Rows of still blades stand between the spinning rows of a turbomolecular pump's one-piece rotor and turn the gas back down; each row is made in two halves that go in from the sides, and 6,000 halves are needed a year. The rotor's hub is 60 mm across and its blade tips 123 mm; measured from the underside of the still row's rim, the spinning row below ends at −0.9 mm and the next one starts at +4.1 mm, with blades sloped 15° to 35° that rise anticlockwise as seen from above. Rings pinch the rim between 125 and 133.3 mm diameter, inside a skirt with a 133.4 mm bore, and a fault can put 100 mbar across the row in clean high vacuum.

With 18 vanes in every half and thousands of halves a year, a progressive die is the only cheap way. It cuts and bends them from 0.61 mm strip of 304 stainless steel, which can stay bare in vacuum after cleaning.

Each vane is a flap bent up by 25° from a flat radial spine, against the slope of the rotor's blades. The flaps span 35 to 61 mm radius and rise to about 3.3 mm, which leaves 0.8 mm to the row above. Slits at both ends of a flap let it bend without tearing the rims.

The inner rim, from 31 to 34.2 mm radius, ties the spines together and clears the hub by 1 mm. The outer rim ends at 66.5 mm, 0.2 mm inside the skirt, and each half stops 0.1 mm short of the centre line, so a pair never jams.

I expect the row to yield at about 135 mbar; that needs a test.

CAD program (CadQuery, mm):

```python
"""Lower stator half."""

from math import cos, radians, sin, tan
import cadquery as cq

EDGE = 0.5
LOWER_BORE_R = 68
LOWER_TIP_R = 61.5
TIP_GAP = 1
LOWER_HUB_R = 30
LAND = 5
SHEET, BEND_R, SPLIT = 0.61, 0.65, 0.2
VANES, SPINE_ARC, SLIT, BEND_RELIEF = 36, 3.5, 0.8, 0.3  # a vane's flat spine widens to 3 mm at the clamped rim
LOWER_STATOR = (LOWER_HUB_R, LOWER_TIP_R, LOWER_BORE_R, 25)  # hub, tip, bore, vane angle
SKIRT_T = 1.3


def vane_edge(r):
    """The width of a vane's flap at this radius, in the flat."""
    return r * tan(radians(360 / VANES - SPINE_ARC)) - SLIT / 2


def spine_edge(r):
    """The y of a spine's bent side at this x."""
    return BEND_RELIEF / cos(radians(SPINE_ARC)) - r * tan(radians(SPINE_ARC))


def stator_half(hub, tip, bore, angle):
    """Half a ring of vanes on the +x side; each is bent up from a radial spine, against the slope of the rotor's blades."""
    root, end, a = hub + LAND, tip - EDGE, radians(angle)
    knee, rim = (BEND_R + SHEET / 2) * tan(a / 2), bore - SKIRT_T - SPLIT
    near, far = (vane_edge(r) - knee for r in (root, end))
    outer_r = BEND_R + SHEET
    flap = (
        cq.Workplane(cq.Plane((0, -knee, SHEET / 2), (1, 0, 0), (0, sin(a), cos(a))))
        .polyline([(root, -near), (end, -far), (end, far), (root, far)])
        .close()
        .extrude(far, both=True)
    )
    vane = (
        cq.Workplane("YZ", origin=(root, 0, 0))
        .moveTo(SLIT, 0)
        .lineTo(0, 0)
        .tangentArcPoint((-outer_r * sin(a), outer_r * (1 - cos(a))), relative=False)
        .polarLine(far, 180 - angle)
        .polarLine(SHEET, 90 - angle)
        .polarLine(far, -angle)
        .tangentArcPoint((0, SHEET), relative=False)
        .lineTo(SLIT, SHEET)
        .close()
        .extrude(end - root)
        .intersect(flap)
    )
    start, stop = hub + LAND / 2, rim - 1  # the spine's ends lie within the two rims
    spine = (
        cq.Workplane()
        .polyline([(start, -SLIT / 2), (start, spine_edge(start)), (stop, spine_edge(stop)), (stop, -SLIT / 2)])
        .close()
        .extrude(SHEET)
        .union(vane.rotate((0, 0, 0), (0, 0, 1), -SPINE_ARC))
    )
    # two rims, and the spines between them
    half = cq.Workplane().box(bore, 2 * bore, SHEET, centered=(False, True, False)).translate((SPLIT / 2, 0, 0))
    stator = (
        cq.Workplane()
        .circle(rim)
        .circle(end + TIP_GAP + SLIT)
        .extrude(SHEET)
        .union(cq.Workplane().circle(root - SLIT).circle(hub + TIP_GAP).extrude(SHEET))
        .intersect(half)
    )
    for i in range(VANES // 2):
        stator = stator.union(spine.rotate((0, 0, 0), (0, 0, 1), (i + 1) * 360 / VANES - 90))
    return stator


result = stator_half(*LOWER_STATOR)
```
